This part holds one end of a chip conveyor's tail shaft inside a sheet steel trough, in chips and coolant. Measure from the shaft's axis, x toward the drive end.

The shaft is 19.05 in diameter and turns at 5 rpm in a bought bronze bush, 22.25 outside and 12.7 long, which your part must hold. The trough's wall is 3 mm thick. Between its inner face and the sprocket there is 13.7 mm. The belt loops round the shaft, and its inside is 45 from the axis above, below and behind. A track bar begins at x 75. The drive can pull the belt with 2.7 kN. If the return run jams, both runs pull on the shaft with that force, and the whole 5.3 kN can come on one side, toward +x. The shaft must come out for repair. Two per conveyor, 60 a year.

With 13.7 mm between wall and sprocket, 12.7 mm plate leaves 1 mm free and matches the bush's length. The bush then bears on 19.05 × 12.7 mm, or 22 MPa at 5.3 kN, which bronze bears well, as the shaft stands still in a jam.

The outline is 100 by 60, from x −30 to 70. It stays inside the belt's loop and ends 5 short of the track. Corners of radius 8 leave the rear end 6 clear of the belt where it rounds the shaft; square ones would leave under 3.

I cut it from S235 plate and ream the bore to 22.2, because a press fit of 0.05 needs a truer hole than the cut gives. Two M8 threads at x 50, 16 above and below the axis, take screws from outside the trough. The pull passes midway between them, so each carries 2.7 kN, or about 81 MPa of shear in its core, which is low for an M8 screw, and the plate comes off without cutting a weld.

The model, in CadQuery:

```python
"""Tail plate."""

import cadquery as cq

PLATE_13 = 12.7
TAIL_PLATE_SCREWS = [(50, -16), (50, 16)]
TAIL_BORE = 22.2


def make_tail_plate():
    return (
        cq.Workplane("XZ")  # sketch axes x, z; normal toward -y
        .moveTo(20, 0)
        .rect(100, 60)
        .extrude(-PLATE_13)
        .edges("|Y")
        .fillet(8)
        .pushPoints([(0, 0)])
        .hole(TAIL_BORE)
        .pushPoints(TAIL_PLATE_SCREWS)
        .hole(8)
    )


result = make_tail_plate()
```
